Cover for the electronics box of a desk plotter.

The box is open at the top, 80 x 60 mm outside with 2 mm walls. Datum: the middle of its rim, x along the long side, y to the rear.

- Two holes of 3.4 mm go through the rear wall at x = ±33, 5 mm below the rim, for screws driven from behind.
- Four leads in rubber grommets sit in slots open at the rear wall's rim, between x = -27 and 27. Nothing may hang down on them.
- The boards end 13 mm below the rim.
- The supply jack's nut, 4 mm thick, sits inside the rear wall at x = 30. Its corner comes up to 9.5 mm below the rim.
- A hand may lean on the cover with 50 N.
- It has to come off for setting the motor drivers, and must not slide about while being screwed on.

Rooms up to 40 °C. 200 a year, and no moulds.

A flat plate printed on its top face comes out smooth where it is seen, with lip and lugs growing upward. PETG is enough for the room.

The plate is 82 x 62 mm, 1 mm over the box all round, and 2 mm thick. A lip 3 mm deep locates it with 0.2 mm of play at each wall. It runs along the front and both sides only, because the grommets sit at the rear.

Two 8 mm lugs hang at x = ±33, outside the grommets, with 2.5 mm pilot holes for tapping screws from behind. They end 9 mm below the rim, which leaves 0.5 mm over the jack's nut.

For the leaning hand, a 46 mm deep pad inside the lip brings the middle to 3.6 mm. If a 40 mm strip carries the 50 N over a 56 mm span, 700 N mm over 86 mm³ gives 8 MPa. Near the rear wall the plate is only 2 mm thick, and has to be tested there.

The rear edge runs straight across, since the leads leave through the wall below it. A 20 x 5 mm notch there would reach 2 mm past the rear wall's inner face, and a paper clip could fall through this 20 x 2 mm gap onto the boards.

CAD program (CadQuery, mm):

```python
"""Lid. Its underside is z = 0."""

import cadquery as cq

FIT = 0.4
BOX_L = 80
BOX_W = 60
BOX_WALL = 2
LID_T, LID_OVER, LID_LIP = 2, 1, 3
LID_SCREWS, LID_SCREW_DROP, LID_LUG, LID_PILOT, LID_LIP_T = 66, 5, 8, 2.5, 1.6
LID_PAD_W, LID_PAD = 46, 1.6

inner_l, inner_w = BOX_L - 2 * BOX_WALL - FIT, BOX_W - 2 * BOX_WALL - FIT
rear = BOX_W / 2 - BOX_WALL

lid = (
    cq.Workplane("XY")
    .rect(BOX_L + 2 * LID_OVER, BOX_W + 2 * LID_OVER)
    .extrude(LID_T)
    .edges("|Z")
    .fillet(1)
)

# lip on three sides
lip = (
    cq.Workplane("XY")
    .rect(inner_l, inner_w)
    .extrude(-LID_LIP)
    .cut(
        cq.Workplane("XY")
        .center(0, LID_LIP_T)
        .rect(inner_l - 2 * LID_LIP_T, inner_w)
        .extrude(-LID_LIP)
    )
    .faces("<Z")
    .edges()
    .chamfer(0.3)
)

# thicker inside the lip
pad = cq.Workplane("XY", origin=(0, LID_LIP_T / 2 - inner_w / 2, -LID_PAD)).box(
    inner_l - LID_LIP_T, LID_PAD_W, LID_PAD, centered=(True, False, False)
)

# lugs
lugs = (
    cq.Workplane("XY", origin=(0, rear - LID_LUG / 2, 0))
    .rarray(LID_SCREWS, 1, 2, 1)
    .rect(LID_LUG, LID_LUG)
    .extrude(-(LID_SCREW_DROP + LID_LUG / 2))
)
pilots = (
    cq.Workplane("XZ", origin=(0, rear, -LID_SCREW_DROP))
    .rarray(LID_SCREWS, 1, 2, 1)
    .circle(LID_PILOT / 2)
    .extrude(LID_LUG)
)

result = lid.union(lip).union(pad).union(lugs).cut(pilots)
```
